Joins the column of a clip loader to a machine table.

- Column: steel hollow section, 80 mm in x and 120 mm in y, 5 mm wall, centred on the datum.
- Table: 20 mm steel plate with tapped M10 holes at x ±58 and y ±45 mm, and a 50 mm hole at the datum. Air tubes rise through that hole into the column.
- The column carries an arm that reaches about 1 m along y. Weight bends the joint with about 0.25 kN m about x; count on 0.5 kN m when the carriage runs into its stop.
- The loader is lifted off as one unit for service.
- Needed: 20 a year.

The table's screws lie outside the column, so the foot is a flat flange, laser-cut from S235 and welded under the tube.

At 150 x 130 mm it gives the M10 heads a full seat and sets the tipping edge 65 mm from the centre. With 0.5 kN m, the two far screws then pull with about 2.3 kN each, which is light for M10.

They pull 18 mm outside the tube's wall and bend the plate there. Taking a strip 40 mm wide and 15 mm thick, the stress is 2,300 x 18 / 1,500 = 28 N/mm². The thickness is there for stiffness and a flat seat after welding.

A 50 mm hole in the middle continues the table's hole for the tubes. The four screw holes are plain, 11 mm, so the loader can be shifted a little as it is aligned.

The part in build123d (millimetres):

```python
"""Column foot."""

from functools import cache
from build123d import *

RIGHT = (1, 0, 0)
UP = (0, 0, 1)
ORIGIN = (0, 0, 0)
FLOOR = Location()
CLEAR = {3: 3.4, 4: 4.5, 5: 5.5, 6: 6.6, 8: 9, 10: 11, 12: 13.5, 16: 17.5}  # clearance holes


def span(size):
    """A size is (from, to), or a width about zero."""
    return tuple(sorted(size)) if isinstance(size, tuple) else (-size / 2, size / 2)


def both(value):
    return (-value, value)


def grid(xs, ys, zs):
    """Every combination of the coordinates; each is one number or several."""
    xs, ys, zs = [(v,) if isinstance(v, (int, float)) else v for v in (xs, ys, zs)]
    return [(x, y, z) for x in xs for y in ys for z in zs]


def facing(point, way):
    """A place whose z points along way; its y points up where it can."""
    across = Vector(UP).cross(Vector(way))
    return Plane(point, x_dir=across if across.length > 0.01 else RIGHT, z_dir=way).location


def spots(frame, points, way=UP):
    return [frame * facing(p, way) for p in (points if isinstance(points, list) else [points])]


def block(x, y, z, radius=0, along=Axis.Z, mode=Mode.ADD):
    """A box between limits; radius rounds the edges that run along one axis."""
    (x0, x1), (y0, y1), (z0, z1) = span(x), span(y), span(z)
    solid = Solid.make_box(x1 - x0, y1 - y0, z1 - z0, Plane((x0, y0, z0)))
    add(solid.fillet(radius, solid.edges().filter_by(along)) if radius else solid, mode=mode)


def boss(d, points, way, length, mode=Mode.ADD):
    with Locations(*spots(FLOOR, points, way)):
        Cylinder(d / 2, length, align=(Align.CENTER, Align.CENTER, Align.MIN), mode=mode)


def drill(d, points, way, depth):
    boss(d, points, way, depth, Mode.SUBTRACT)


COLUMN_SCREWS = grid(both(58), both(45), 0)


@cache
def make_column_foot():
    with BuildPart() as piece:
        block(150, 130, (0, 15), 8)
        drill(CLEAR[10], COLUMN_SCREWS, UP, 15)
        drill(50, ORIGIN, UP, 15)
    return piece.part


result = make_column_foot()
```
